A small drone's rotor has two separate blades, each free to swing on a pin. This one is for rotors that turn anticlockwise seen from above. Datum: pin axis, x toward the tip, z = 0 at the underside of the blade's eye.

- Pin: 2.4 mm, 6.4 mm from the rotor's axis, between hub plates 2.9 mm apart.
- Lift: 0.14 N a blade at 6,600 rpm; top speed 8,500 rpm.
- The next rotor's axis is 114 mm away, and the discs must not overlap.
- For stowing, one blade of a rotor swings 90° back and the other 98° ahead, over a pod whose rim is at z = -4.0.
- It will hit walls and fingers, and must bend and recover.
- It must not be confused with the blade for the other direction.
- 1.2 million a year.

Bending and recovering in a crash calls for polypropylene, moulded in one piece. The blade reaches 47.3 mm from its pin. That makes a 107 mm disc, about as large as the neighbouring rotor allows.

It is widest 13 mm from the pin, with a 14 mm chord at about 20° to the disc, and narrows to 8.5 mm at 13.5° at the tip, which moves faster. The section is cambered, 0.9 mm thick in the middle and 0.7 mm at the edges, so the mould fills and no edge is sharp. Its lowest edge stays at about z = -3.3 and so clears the pod's rim when stowed.

The eye is 2.7 mm thick, 0.2 mm less than the gap, and its 2.6 mm bore leaves the pin free. At top speed the blade pulls with about 10 N, only 1.2 MPa on the 8.4 mm² beside the bore. A thicker pad blends the eye into the blade, and a sunk panel on it bears a raised B. The blade for the other direction is this one's mirror image and fits the same pin, so without a letter only the slope of the blade would tell the two apart. The B is 2.5 mm tall and 0.2 mm high, which leaves it 0.15 mm below the pad's top. It reads the same in a mirror, so a plain mirror image of this blade would bear a B too. The other blade's designer is therefore asked to put an A of the same size in its place.

CAD program (FreeCAD, mm):

```python
"""Blade B."""

import math

import FreeCAD as App
import Part
from FreeCAD import Vector

RUN = 0.2  # between mouldings that move
PIN_D = 2.4
BLADE_EYE_D, BLADE_EYE_H, BLADE_PAD = 5.7, 2.7, 8.8
PANEL_FROM, PANEL_RIM, PANEL_DEPTH = 3.9, 0.6, 0.35
LETTER_X, LETTER_H = 5.9, 0.2  # middle of the raised B, and its height over the panel's floor
LETTER_B = ((-0.85, -1.25), (0.5, -1.25), (0.85, -0.9), (0.85, -0.25), (0.65, 0), (0.85, 0.25), (0.85, 0.9), (0.5, 1.25), (-0.85, 1.25))
BLADE_T, BLADE_EDGE, BLADE_TIP_R = 0.9, 0.7, 1.2
BLADE_ROWS = (
    (1.6, (-2.0, 1.2), (2.0, 1.5), 0.05),
    (4.0, (-3.5, 0.4), (3.8, 2.0), 0.2),
    (6.5, (-5.3, -1.9), (5.1, 2.1), 0.6),
    (9.5, (-6.6, -2.9), (6.0, 2.1), 0.9),
    (13, (-6.9, -2.9), (6.4, 2.0), 1.0),
    (19, (-6.4, -2.5), (6.2, 1.9), 0.9),
    (27, (-5.7, -1.9), (5.6, 1.7), 0.7),
    (37, (-5.0, -1.3), (4.9, 1.5), 0.55),
    (47.3, (-4.2, -0.7), (4.1, 1.3), 0.4),
)


def bezier(*poles):
    curve = Part.BezierCurve()
    curve.setPoles(list(poles))
    return curve.toShape()


def line(start, end):
    return Part.LineSegment(start, end).toShape()


def blade_sections(count=21):
    """Evenly spaced sections on smooth curves through the rows: trailing edge, control point and leading edge."""
    rows = [(x, *trailing, *leading, camber) for x, trailing, leading, camber in BLADE_ROWS]
    rates = [[(v - u) / (b[0] - a[0]) for u, v in zip(a, b)] for a, b in zip(rows, rows[1:])]
    slopes = [rates[0], *([2 * p * q / (p + q) if p * q > 0 else 0 for p, q in zip(a, b)] for a, b in zip(rates, rates[1:])), rates[-1]]
    for n in range(count):
        x = rows[0][0] + (rows[-1][0] - rows[0][0]) * n / (count - 1)
        k = max(k for k in range(len(rates)) if rows[k][0] <= x)
        step = rows[k + 1][0] - rows[k][0]
        t = (x - rows[k][0]) / step
        _, *edges, camber = (a + (b - a) * t * t * (3 - 2 * t) + step * t * (1 - t) * (p * (1 - t) - q * t) for a, b, p, q in zip(rows[k], rows[k + 1], slopes[k], slopes[k + 1]))
        trailing, leading = Vector(x, *edges[:2]), Vector(x, *edges[2:])
        yield trailing, (trailing + leading) * 0.5 + Vector(0, 0, 2 * camber), leading


def under_blade():
    """All that lies under the blade's mean surface."""
    wires = []
    for trailing, control, leading in blade_sections():
        trailing, leading = [end + (end - control).normalize() * 0.3 for end in (trailing, leading)]
        x = control.x
        below = Part.makePolygon([
            leading,
            Vector(x, 30, leading.z),
            Vector(x, 30, -20),
            Vector(x, -30, -20),
            Vector(x, -30, trailing.z),
            trailing,
        ])
        wires.append(Part.Wire([bezier(trailing, control, leading), *below.Edges]))
    return Part.makeLoft(wires, True, False, False, 8)


def make_blade_b():
    """Turns anticlockwise; the pin's axis is z, and z = 0 the underside of the eye."""
    half = BLADE_EYE_D / 2 - 0.2
    start, end = Vector(2, -half, BLADE_EYE_H), Vector(2, half, BLADE_EYE_H)
    outline = Part.Wire([
        bezier(start, Vector(BLADE_PAD + 2.4, -3.4, BLADE_EYE_H), Vector(BLADE_PAD + 2.4, 3.4, BLADE_EYE_H), end),
        line(end, start),
    ])
    pad = Part.Face(outline).extrude(Vector(0, 0, -6)).cut(under_blade())

    wires = []
    for trailing, control, leading in blade_sections():
        steep = math.hypot(1, (leading.z - trailing.z) / (leading.y - trailing.y))
        edge, bulge = Vector(0, 0, steep * BLADE_EDGE / 2), Vector(0, 0, steep * (BLADE_T - BLADE_EDGE / 2))
        wires.append(Part.Wire([
            bezier(trailing + edge, control + bulge, leading + edge),
            line(leading + edge, leading - edge),
            bezier(leading - edge, control - bulge, trailing - edge),
            line(trailing - edge, trailing + edge),
        ]))
    blade = Part.makeLoft(wires, True, False, False, 8)

    reach, (trailing_y, _), (leading_y, _), _ = BLADE_ROWS[-1]
    corners = [(0, trailing_y - 8), (reach - 0.4, trailing_y + 0.1), (reach - 0.1, leading_y - 0.1), (0, leading_y + 8)]
    points = [Vector(x, y, -8) for x, y in corners]
    tip = Part.Face(Part.makePolygon(points + points[:1])).extrude(Vector(0, 0, 16))
    tip = tip.makeFillet(BLADE_TIP_R, [e for e in tip.Edges if e.BoundBox.XMin > reach - 1 and e.BoundBox.ZLength > 1])
    blade = blade.common(tip)

    r = BLADE_EYE_D / 2
    slot = Part.Wire([
        Part.Arc(Vector(0, r, 0), Vector(-r, 0, 0), Vector(0, -r, 0)).toShape(),
        line(Vector(0, -r, 0), Vector(1, -r, 0)),
        Part.Arc(Vector(1, -r, 0), Vector(1 + r, 0, 0), Vector(1, r, 0)).toShape(),
        line(Vector(1, r, 0), Vector(0, r, 0)),
    ])
    eye = Part.Face(slot).extrude(Vector(0, 0, BLADE_EYE_H))
    blade = blade.fuse(pad).removeSplitter().fuse(eye).removeSplitter()

    # the D-shaped panel that bears the blade's letter
    half = BLADE_EYE_D / 2 - 0.2 - PANEL_RIM
    start, end = Vector(PANEL_FROM, -half, BLADE_EYE_H), Vector(PANEL_FROM, half, BLADE_EYE_H)
    outline = Part.Wire([
        bezier(start, Vector(BLADE_PAD + 0.8, -half - 0.2, BLADE_EYE_H), Vector(BLADE_PAD + 0.8, half + 0.2, BLADE_EYE_H), end),
        line(end, start),
    ])
    blade = blade.cut(Part.Face(outline).extrude(Vector(0, 0, -PANEL_DEPTH)))

    # the letter, in strokes 0.4 wide
    floor = BLADE_EYE_H - PANEL_DEPTH
    points = [Vector(LETTER_X + x, y, floor) for x, y in LETTER_B]
    letter = Part.Face(Part.makePolygon(points + points[:1])).extrude(Vector(0, 0, LETTER_H))
    for y in (-0.525, 0.525):
        letter = letter.cut(Part.makeBox(0.9, 0.65, LETTER_H, Vector(LETTER_X - 0.45, y - 0.325, floor)))
    blade = blade.fuse(letter).removeSplitter()

    return blade.cut(Part.makeCylinder((PIN_D + RUN) / 2, BLADE_EYE_H + 2, Vector(0, 0, -1)))


result = make_blade_b()
Part.show(result)
```
